- What it does: closes the outboard side of a wheel hub motor, carries the outer bearing and holds the trim cap.
- Heights count outward along the axle from the tyre's middle.
- The rim ends at 28 with a 176 mm bore and six M4 threads on a 192 mm circle.
- The solid tyre sits on 203.2 mm, with a 217 mm recess in its side. Mechanics must be able to change it by removing only the trim cap and this part.
- The bearing is a 6203, 40 mm outside, from 26 to 38. The axle also ends at 38 and doesn't turn.
- The plastic cap grips with eight sprung fingers, behind an edge of 50 mm diameter, in a groove 47 across and 4 wide that starts at 31. The cap's inside is at 48.5.
- Bearing load: 1.2 kN across the axle.
- It is exposed to rain and washing.
- 200 a year.

The axle ends inside this cover, so its boss can be closed. That keeps water out at the axle with no shaft seal. The joint with the rim has no seal of its own, and the spigot has 0.06 of play, so the cover must be bedded on the rim's face in flange sealant, in an unbroken bead inside the six screws. The bead is renewed at each tyre change. The end wall is 3.5 mm thick and stands 1.5 clear of the axle.

The cover is turned from 6061 aluminium. Its 216 mm edge, 3 thick, overlaps the tyre's bead by 6.4; with six screws out, the cover lifts off and the tyre can follow. A 175.94 mm spigot centres it in the rim. The bearing's seat, 39.98 across, is cut in the same chucking. A 34 mm recess behind the seat leaves a shoulder for the outer ring only, so the still inner ring touches nothing.

The outside of the boss does the cap's work. Its groove is 47 across, from 31 to 35, and a 3 mm cone leads up to 50. The cone lets the fingers slide out under a firm pull instead of breaking. Between groove and bearing 3.5 mm of wall remain.

The model, in build123d:

```python
"""Outer cover."""

import math
from build123d import *

RIM_HALF = 28
RIM_STEP_D = 176
COVER_D, COVER_T, SPIGOT, COVER_PCD = 216, 3, 2, 192
OUTER_BEARING = (17, 40, 12)
SEAT_GRIP = 0.02
SNAP_D = 50
SNAP_GROOVE_D = 47
SNAP_W = 4
CLEAR = {3: 3.4, 4: 4.5, 5: 5.5, 6: 6.6, 8: 9}


def cos(degrees):
    return math.cos(math.radians(degrees))


def polar(r, degrees, about=(0, 0)):
    return about[0] + r * cos(degrees), about[1] + r * cos(90 - degrees)


def circle_of(pcd, count, start=0):
    return [polar(pcd / 2, start + 360 * k / count) for k in range(count)]


WEB = RIM_HALF - SPIGOT
OUTER_END = WEB + OUTER_BEARING[2]
COVER_SCREWS = circle_of(COVER_PCD, 6)
COVER_FACE = RIM_HALF + COVER_T
OUTER_SEAT = (OUTER_BEARING[1] - SEAT_GRIP) / 2
OUTER_COVER_PROFILE = [(OUTER_BEARING[1] / 2 + 0.5, WEB), (RIM_STEP_D / 2 - 0.5, WEB), (RIM_STEP_D / 2 - 0.03, WEB + 0.5), (RIM_STEP_D / 2 - 0.03, RIM_HALF), (COVER_D / 2, RIM_HALF), (COVER_D / 2, COVER_FACE),
                       (SNAP_GROOVE_D / 2, COVER_FACE), (SNAP_GROOVE_D / 2, COVER_FACE + SNAP_W), (SNAP_D / 2, COVER_FACE + SNAP_W + 3), (SNAP_D / 2, OUTER_END + 3), (SNAP_D / 2 - 1.2, OUTER_END + 5), (0, OUTER_END + 5),
                       (0, OUTER_END + 1.5), (17, OUTER_END + 1.5), (17, OUTER_END + 0.1), (OUTER_SEAT, OUTER_END + 0.1), (OUTER_SEAT, WEB + 0.5)]

with BuildPart() as cover:
    with BuildSketch(Plane.XZ):
        Polygon(*OUTER_COVER_PROFILE, align=None)
    revolve(axis=Axis.Z)
    with Locations(*COVER_SCREWS):
        Hole(CLEAR[4] / 2)

result = cover.part
```
